At both ends of a wallet chain, a clasp has to turn freely so that twist runs out. Design the ring between clasp and chain. We need 300 a year.

Datum: the face towards the clasp, on the swivel axis. The clasp's stem is 4.3 mm in diameter and passes through your part; the clasp's shoulder stands 0.3 mm above the datum. Exactly 5 mm below the datum, a cap 8 mm across and 2 mm thick is fastened on the stem, and your part hangs on its flat face. The cap goes in from the side, and an anvil must reach in beneath it.

The chain's end link threads through below. It is 6.6 mm thick, and the metal you hook round is 4.7 mm deep. The next link leaves 5.8 mm of its hole free, and the links need to rock.

Load: a 200 N snag, with no permanent set.

The part is a stirrup with a collar, cast in phosphor bronze by lost wax; the collar is then drilled and reamed.

The collar is 9 mm across and 5 mm high, which leaves 0.3 mm of end play between the clasp's shoulder and the cap. Its 4.5 mm bore gives 0.1 mm clearance all round the stem and a wall of 2.25 mm. The flat underside bears on the cap over about 34 mm², so 200 N presses with only 6 MPa.

The bow is 19.5 mm wide outside, with a bar 2.7 mm deep and 3.3 mm thick, rounded at 1.25 mm. That bar takes less than half of the 5.8 mm free in the link's hole. Inside, the bow is 14.1 mm wide and leaves 10.6 mm below the cap, enough for the link, the cap's way in and the anvil.

The shoulders swell to 7 mm thick at the collar, where the bow's two sides join it. I expect about 125 MPa in the bow at 200 N, close to yield for cast bronze, so it must be pulled on test.

The model, in CadQuery:

```python
"""Eye."""

import cadquery as cq

EYE_TOP, EYE_WIDE, EYE_LONG, EYE_BAR = 15.5, 19.5, 20.3, 2.7
EYE_T, EYE_R, SHOULDER_T = 3.3, 1.25, 7
COLLAR_D, COLLAR_H = 9, 5
JOURNAL_D = 4.5
EDGE_R = 0.4
drilled = True


def bow(radius, corner, top):
    """A round bow whose sides run on tangentially to a flat top."""
    waist = EYE_WIDE / 2 - EYE_LONG
    side = ((radius - corner) ** 2 + (top - waist) ** 2) / (2 * (radius - corner))
    return (
        cq.Workplane("XY", origin=(0, 0, -EYE_T / 2))
        .moveTo(-radius, waist)
        .radiusArc((-corner, top), side)
        .lineTo(corner, top)
        .radiusArc((radius, waist), side)
        .threePointArc((0, waist - radius), (-radius, waist))
        .close()
        .extrude(EYE_T)
    )


inner = EYE_WIDE / 2 - EYE_BAR
eye = (
    bow(EYE_WIDE / 2, EYE_TOP / 2 - 0.7, EYE_R + 1)
    .cut(bow(inner, inner - 0.6, 0.3 - COLLAR_H))
    .edges("%CIRCLE")
    .fillet(EYE_R)
)
eye = eye.cut(
    cq.Workplane("XZ", origin=(0, -0.3, 0)).rect(2 * EYE_WIDE, 2 * EYE_T).extrude(-COLLAR_H)
)

# the shoulders widen toward the collar
half = [
    (-EYE_TOP / 2 + 1.2, EYE_T / 2 - 0.1),
    (-COLLAR_D / 4, SHOULDER_T / 2),
    (COLLAR_D / 4, SHOULDER_T / 2),
    (EYE_TOP / 2 - 1.2, EYE_T / 2 - 0.1),
]
shoulders = (
    cq.Workplane("XZ", origin=(0, -0.25, 0))
    .polyline([(x, -z) for x, z in half] + half[::-1])
    .close()
    .extrude(COLLAR_H - 0.5)
)

collar = (
    cq.Workplane("XZ")
    .circle(COLLAR_D / 2)
    .extrude(COLLAR_H)
    .edges("%CIRCLE")
    .fillet(EDGE_R / 2)
)

eye = eye.union(shoulders).union(collar)
if drilled:
    eye = eye.cut(cq.Workplane("XZ").circle(JOURNAL_D / 2).extrude(COLLAR_H + 1))

result = eye
```
